- Carries the switchgear in a control cabinet, and is fitted on the bench before it goes in.
- It enters through a front opening 524 mm wide and 595 high.
- Datum: its centre. Four M10 studs stand at ±245 across and ±282 up.
- Two 35 mm rails at ±190 up, M4 screws at ±205 across.
- Two inverters centred at 45 and 185 across, M4 screws 90 × 200 apart.
- A relay card centred at −135 across: six M3 standoffs, at −75, 0 and +75 from its centre, ±45 up.
- About 8 kg of devices, replaced from the front only.
- It must give the devices a bare, conducting earth contact.
- Dry and warm; some vibration.

Since devices are changed from the front, every screw needs a thread in the plate itself. That sets the thickness: 4 mm gives an M4 screw nearly six turns and an M3 eight, with no nuts behind. It is also stiff enough to carry the load on four corner studs.

The plate is 520 × 590, about as large as the opening lets through, with 2 mm to spare at each side and 2.5 at top and bottom. That size also keeps at least 7.5 mm of metal beyond the stud holes. These are 11 mm, to allow for studs slightly out of place. The corners are rounded to 6 so that they don't catch on the way in.

Galvanised sheet resists rust without paint, so devices earth through their screws. The outline is laser-cut, and the 18 threads are drilled and tapped.

CAD program (build123d, mm):

```python
"""Mounting plate."""

from collections import namedtuple
from math import radians, tan
from build123d import *

Bore = namedtuple("Bore", "d depth tapped", defaults=(None, False))


def corners(x, y, centre=(0, 0)):
    return [(centre[0] + i * x, centre[1] + j * y) for i in (1, -1) for j in (1, -1)]


PITCH = {3: 0.5, 4: 0.7, 5: 0.8, 6: 1, 8: 1.25, 10: 1.5, 12: 1.75, 16: 2, 20: 2.5, 24: 3, 30: 3.5}  # ISO 261
CORE = {3: 2.5, 4: 3.3, 5: 4.2, 6: 5, 8: 6.8, 10: 8.5, 12: 10.2, 16: 14, 20: 17.5, 24: 21, 30: 26.5}
CLEAR = {3: 3.4, 4: 4.5, 5: 5.5, 6: 6.6, 8: 9, 10: 11, 12: 13.5, 16: 17.5, 20: 22, 24: 26}  # ISO 273
CAB_MOUNTS = corners(245, 282)
CHASSIS_W, CHASSIS_H, CHASSIS_T = 520, 590, 4
RAIL_Y = (190, -190)
RAIL_SCREW_X = 205
INVERTER_X, INVERTER_SCREWS = {"rotation": 45, "tilt": 185}, corners(45, 100)
CARD_AT = (-135, 0)
CARD_HOLES = [*corners(75, 45), (0, 45), (0, -45)]


def radial(*points):
    """A sketch of (radius, z) points, to be revolved about z."""
    with BuildSketch(Plane.XZ) as sketch:
        Polygon(*points, align=None)
    return sketch.sketch


def drill_depth(hole):
    return hole.depth + 4 * PITCH[hole.d] * hole.tapped


def drill(hole, *places):
    """Holes into the face at each place, along its -z. A blind thread has its core hole and the drill's point below it."""
    r = hole.d / 2
    if hole.depth is None:
        with Locations(*places):
            Hole(r)
        return
    core, deep = CORE[hole.d] / 2, drill_depth(hole)
    shape = radial((0, 2), (r, 2), (r, -hole.depth), (core, -hole.depth), (core, -deep), (0, -deep - core * tan(radians(31))))
    with Locations(*places):
        add(Solid.revolve(shape.face(), 360, Axis.Z), mode=Mode.SUBTRACT)


def chassis_threads():
    """Thread and place of each tapped hole in the mounting plate."""
    return [*[(4, (s * RAIL_SCREW_X, y)) for y in RAIL_Y for s in (1, -1)],
            *[(4, (middle + x, y)) for middle in INVERTER_X.values() for x, y in INVERTER_SCREWS],
            *[(3, (CARD_AT[0] + x, CARD_AT[1] + y)) for x, y in CARD_HOLES]]


with BuildPart() as plate:
    with BuildSketch():
        RectangleRounded(CHASSIS_W, CHASSIS_H, 6)
    extrude(amount=CHASSIS_T)
    drill(Bore(CLEAR[10]), *CAB_MOUNTS)
    for thread, at in chassis_threads():
        drill(Bore(thread), at)

result = plate.part
```
